The platform is the floating floor under a drone's tilting camera: rubber mounts below, hinges above. From the craft's centre (x right, y forward), the mounts are 16 mm across with 9 mm spigots entering 2.3 mm, at (±47, −20.5), (±51.5, 20.5) and (±40.5, 80); hinge blocks stand on top over M3 screws at (±30, −14.5) and (±30, 5.5), and stay blocks over M3 screws at (±31, 26) and (±31, 46). The camera presses with up to 80 N, centred as far back as y −49; the deck below is 4.5 mm away, carries 1.4 mm screw heads at (±34.6, 61.1), and has screws at (±20, ±33.5), (±14, 91.5) and (0, 88) that a key must reach from above. Yearly need: 300.

Blocks and mounts lie along both sides, so the plate is two rails joined across, with an eye out to each mount. The rear edge is cut forward to y 0 in the middle, and the front edge ends at y 60. Five of the deck's screws lie clear of these edges, and windows between the rails open the way to the pair at (±20, 33.5).

It is routed from 3 mm sheet, deeper than the 2.3 mm spigots: carbon for flight, phenolic laminate for trial fits. Eyes of 17.5 mm support the full width of the rubber.

The block screws enter from below through countersinks. Their heads are 1.86 mm deep and lie flush, so nothing hangs into the 4.5 mm gap. Over the deck's 1.4 mm heads that leaves 3.1 mm for the platform to move. The rear mounts stand close to the hinge blocks, so the heaviest load has a short way to go.

The part in build123d (millimetres):

```python
"""Platform, drawn upside down: z = 0 is the top face, on which the blocks stand, and the countersinks open at z = 3, the underside."""

from math import dist
from build123d import *

PLATE_T = 3
CORNER_R, WINDOW_R = 2, 1.1  # routed corners: outlines, windows
M3_CLEAR = 3.2
SUNK_HEAD = {3: (6.72, 1.86, 2), 4: (8.96, 2.48, 2.5)}  # ISO 10642
DAMPER_SPOTS = [(47, -20.5), (51.5, 20.5), (40.5, 80)]
DAMPER_LOBE_D = 17.5
DAMPER_HOLE = 9
REAR_OUTRIGGER = [(41, -26.5, 0), (49.1, -18.4, 0)]
SIDE_OUTRIGGER = [(51.5, 14.5, 0), (51.5, 26.5, 0)]
PLATFORM_HALF = [(14.5, 0), (26, -11.5), (26, -19.5, 5), (34, -19.5), *REAR_OUTRIGGER, (35.5, -4.8), (35.5, 14.5), *SIDE_OUTRIGGER, (35.5, 26.5), (35.5, 65.5),
                 (45.2, 75.2, 0), (38.3, 82, 0), (27, 70.7), (19.7, 70.7), (9, 60)]
PLATFORM_WINDOWS = [[(2, 44), (12, 44), (12, 50), (7, 55), (2, 55)], [(3, 9), (15, 9), (21, 15), (21, 29), (23.5, 31.5), (23.5, 37), (3, 37)]]  # through the second, a key reaches the deck's screws
BLOCK_PITCH = 20
HINGE_BASE_X = 30
STAY_BLOCK_X = 31
TILT_Y = -4.5
STAY_Y = 36
SIDES = (1, -1)


def flipped(corners):
    """The mirror image about the centre line."""
    return [(-x, *rest) for x, *rest in corners]


def both(*spots):
    """Each spot, right and left."""
    return [(side * x, *rest) for x, *rest in spots for side in SIDES]


def whole(half):
    return half + flipped([corner for corner in half[::-1] if corner[0]])


def profile(corners, radius=0, plane=Plane.XY):
    """A face through the corners, each rounded by its own radius or the common one."""
    radii = {corner[:2]: corner[2] if len(corner) > 2 else radius for corner in corners}
    with BuildSketch(plane) as sketch:
        Polygon(*radii, align=None)
        for r in sorted(set(radii.values()) - {0}):
            fillet([v for v in sketch.vertices() if any(radii[spot] == r and dist(spot, (v.X, v.Y)) < 1e-4 for spot in radii)], r)
    return sketch.sketch


def window_pairs(windows):
    return [profile(corners, WINDOW_R) for window in windows for corners in (window, flipped(window))]


def sharp_corners(sketch):
    """The corners of the outline that are not yet rounded."""
    edges = sketch.face().outer_wire().order_edges()
    kinks = [b @ 0 for a, b in zip([edges[-1], *edges], edges) if (a % 1).get_angle(b % 0) > 1]
    return [v for v in sketch.vertices() if any((Vector(v) - kink).length < 1e-4 for kink in kinks)]


def block_screws(x, y):
    return both((x, y - BLOCK_PITCH / 2), (x, y + BLOCK_PITCH / 2))


DAMPERS = both(*DAMPER_SPOTS)
PLATFORM_SCREWS = block_screws(HINGE_BASE_X, TILT_Y) + block_screws(STAY_BLOCK_X, STAY_Y)


def damper_outline(half):
    """A plate with an eye at each damper."""
    with BuildSketch() as sketch:
        add(profile(whole(half), CORNER_R))
        with Locations(*DAMPERS):
            Circle(DAMPER_LOBE_D / 2)
        fillet(sharp_corners(sketch), CORNER_R)
        with Locations(*DAMPERS):
            Circle(DAMPER_HOLE / 2, mode=Mode.SUBTRACT)
    return sketch.sketch


with BuildPart() as plate:
    with BuildSketch():
        add(damper_outline(PLATFORM_HALF))
        add(window_pairs(PLATFORM_WINDOWS), mode=Mode.SUBTRACT)
    extrude(amount=PLATE_T)
    with Locations(*[(*spot, PLATE_T) for spot in PLATFORM_SCREWS]):
        CounterSinkHole(M3_CLEAR / 2, SUNK_HEAD[3][0] / 2, counter_sink_angle=90)

result = plate.part
```
